First link of a prosthetic finger, between the driven knuckle and the fingertip joint 42 mm away. Two per hand, 80 a year.

Datum: knuckle pivot; x along the straight finger, y to its back, z along the pivot.
- Knuckle fork: 11.6 mm gap, between cheeks rounded at 7 mm from the pivot. Above the finger its hood reaches x = 11 at y = 3.2.
- Worm wheel on the pivot: 15.7 mm in diameter, 5.4 mm wide, greased; a rubber boot passes over it.
- Clutch hub inside the wheel: it turns on the pivot with the finger, and its round shank, 7 mm in diameter, reaches z = 4.2.
- Drive: a steel lever, z = -5.35 to -2.85, y = -5 to 2.8, to x = 25, with 2 by 10 mm pins at x = 11.5 and 21.5. Torque up to 2.4 N m.
- Fingertip: a 15 mm round tongue, z = -5.6 to 4.2, on a 3 mm pin; it bends 90°.
- A 1.2 mm link crosses from knuckle to fingertip at z = 4.4 to 5.6.
- Boot and fingertip sleeve must not creep off.
- Neighbouring fingers lie 21 mm away.

Slots, a fork and a crossing tunnel share a body barely 17 mm thick. Printing in nylon makes them in one piece; only the pin holes are reamed.

Nylon would wear round a small driven hub, so the steel lever brings the torque further out. Its pins are 10 mm apart, and 2.4 N m loads each with about 240 N. With some 7.2 mm of pin in nylon, that is 240 / (2 × 7.2) = 17 MPa.

At the root, a 1.2 mm shroud curves round the wheel with 0.55 mm of room, and keeps the boot out of the teeth. The top of the root stays 0.4 mm under the knuckle's hood, then rises to full height. At the far end a fork with an 11.6 mm gap takes the fingertip's tongue, and a sloping tunnel lets the link cross beside it. Two ridges, 0.7 mm proud on back and palm side, hold the boot and the sleeve.

The part in CadQuery (millimetres):

```python
"""Index phalanx."""

import math
import cadquery as cq

PHALANX_LENGTH = {"Index": 42, "Long": 47, "Short": 34}
WHEEL_ROOM = 8.4
WHEEL_SLOT = 5.7
CLUTCH_RING = (7, 8, 5)
HOUSING_X = (-14, 11)
HOUSING_WIDTH = 16
HOOD_Y = 3.2
FORK_GAP = 11.6
PIVOT_D = 3
PIN_D = 2
PIN_LENGTH = 10
PHALANX_ROWS = ((7.6, -8, 8, -8, 8, 3.2, 3.2), (20, -8, 8, -8.5, 8.5, 3, 3), (56, -8, 8, -8, 8, 3.6, 3.6))
HUB_R = 6
KNUCKLE_R = 7.5
TONGUE_Z = (-5.6, 4.2)
RIDGE_SIZE, BOOT_RIDGE_X, TIP_RIDGE_X = (17.4, 15.6, 1.5), 18.2, -11.3
LEVER_THICK = 2.5
LEVER_Y = (-5, 2.8)
LEVER_END = 25
LEVER_PIN_X = (11.5, 21.5)
SHROUD_WALL, SHROUD_ARC = 1.2, (-105, 0)
PRESSED = -0.02  # a reamed hole that grips its dowel


def polar(radius, angle):
    return radius * math.cos(math.radians(angle)), radius * math.sin(math.radians(angle))


def section(x, y0, y1, z0, z1, above, below):
    """The outline of one row: a full ellipse."""
    points = []
    for k in range(32):
        c, s = polar(1, k * 360 / 32 - 90)
        power = above if s > 0 else below
        r = (abs(c) ** power + abs(s) ** power) ** (-1 / power)
        points.append(cq.Vector(x, (y0 + y1 + c * r * (y1 - y0)) / 2, (z0 + z1 + s * r * (z1 - z0)) / 2))
    return cq.Wire.assembleEdges([cq.Edge.makeSpline(points, periodic=True, parameters=list(range(33)))])


def even(rows):
    """Rows at even steps, on curves that pass through the given ones without overshooting."""
    steps = [math.hypot(b[0] - a[0], max(abs(v - u) for u, v in zip(a[1:], b[1:]))) for a, b in zip(rows, rows[1:])]
    rates = [[(v - u) / h for u, v in zip(a, b)] for a, b, h in zip(rows, rows[1:], steps)]
    slopes = [rates[0], *([2 * p * q / (p + q) if p * q > 0 else 0 for p, q in zip(a, b)] for a, b in zip(rates, rates[1:])), rates[-1]]
    out, count = [], min(2 * len(rows), 28)
    for i in range(count):
        s, k = i * sum(steps) / (count - 1), 0
        while k < len(steps) - 1 and s > steps[k]:
            s, k = s - steps[k], k + 1
        t, h = s / steps[k], steps[k]
        out.append([(1 + 2 * t) * (1 - t) ** 2 * a + t * (1 - t) ** 2 * h * p + t * t * (3 - 2 * t) * b + t * t * (t - 1) * h * q
                    for a, b, p, q in zip(rows[k], rows[k + 1], slopes[k], slopes[k + 1])])
    return out


def body(rows):
    """A smooth solid along x through rows."""
    return cq.Workplane(obj=cq.Solid.makeLoft([section(*r) for r in even(rows)]))


def block(x, y, z):
    """A box between two limits on each axis."""
    size = [max(v) - min(v) for v in (x, y, z)]
    return cq.Workplane("XY", origin=(min(x), min(y), min(z))).box(*size, centered=False)


def rod(d, z0, z1, x=0, y=0):
    return cq.Workplane("XY", origin=(x, y, z0)).circle(d / 2).extrude(z1 - z0)


LEVER_Z = -WHEEL_SLOT / 2 - LEVER_THICK
LEVER_PINS = [(x, sum(LEVER_Y) / 2) for x in LEVER_PIN_X]
LEVER_PIN_FLOOR = PIN_LENGTH - HOUSING_WIDTH / 2 + 1


def ridge(x):
    """Runs round a phalanx, and keeps a rubber cuff from creeping."""
    width, height, length = RIDGE_SIZE
    return cq.Workplane("YZ", origin=(x, 0, 0)).rect(width, height).extrude(length).edges("|X").fillet(5.5)


def make_phalanx(kind):
    """A shroud that keeps the boot off the worm wheel, a slot for the lever, a fork for the fingertip, and a tunnel for the link."""
    length, high, start = PHALANX_LENGTH[kind], TONGUE_Z[1], PHALANX_ROWS[0][0]
    outline = (
        cq.Workplane("XY")
        .polyline([
            (length, -KNUCKLE_R), (length - 8, -9), (start - 1, -9), (start - 1, HOOD_Y - 0.4),
            (HOUSING_X[1] + 0.6, HOOD_Y - 0.4), (HOUSING_X[1] + 6, 9), (length - 8, 9), (length, KNUCKLE_R),
        ])
        .threePointArc((length + KNUCKLE_R, 0), (length, -KNUCKLE_R))
        .close()
        .extrude(10, both=True)
    )
    shroud_r = WHEEL_ROOM + SHROUD_WALL
    shroud = (
        cq.Workplane("XY", origin=(0, 0, -WHEEL_SLOT / 2))
        .lineTo(*polar(shroud_r, SHROUD_ARC[0]))
        .threePointArc(polar(shroud_r, sum(SHROUD_ARC) / 2), polar(shroud_r, SHROUD_ARC[1]))
        .close()
        .extrude(high + WHEEL_SLOT / 2)
    )
    tunnel = (
        cq.Workplane("XY", origin=(0, 0, high))
        .polyline([(start - 1, -7), (length, -1.5), (length, 8.5), (start - 1, 1)])
        .close()
        .extrude(FORK_GAP / 2 - high)
    )
    part = (
        body(PHALANX_ROWS)
        .intersect(outline)
        .union(ridge(BOOT_RIDGE_X))
        .union(ridge(length + TIP_RIDGE_X))
        .union(rod(2 * HUB_R, WHEEL_SLOT / 2, high))
        .union(block((0, start + 2), LEVER_Y, (WHEEL_SLOT / 2, high)))
        .union(shroud)
        .cut(rod(2 * WHEEL_ROOM, LEVER_Z - 0.2, WHEEL_SLOT / 2))
        .cut(rod(CLUTCH_RING[0] + 0.3, 0, high))
        .cut(block((0, LEVER_END + 0.2), (LEVER_Y[0] - 0.2, LEVER_Y[1] + 0.2), (LEVER_Z - 0.2, 0.1 - WHEEL_SLOT / 2)))
    )
    for x, y in LEVER_PINS:
        part = part.cut(rod(PIN_D, -10, LEVER_PIN_FLOOR, x, y))
    return (
        part
        .cut(rod(2 * KNUCKLE_R + 0.8, -FORK_GAP / 2, FORK_GAP / 2, length))
        .cut(block((length - 7, length + 9), (-10, 0), (-FORK_GAP / 2, FORK_GAP / 2)))
        .cut(tunnel)
        .cut(rod(PIVOT_D + PRESSED, -10, 10, length))
    )


result = make_phalanx("Index")
```
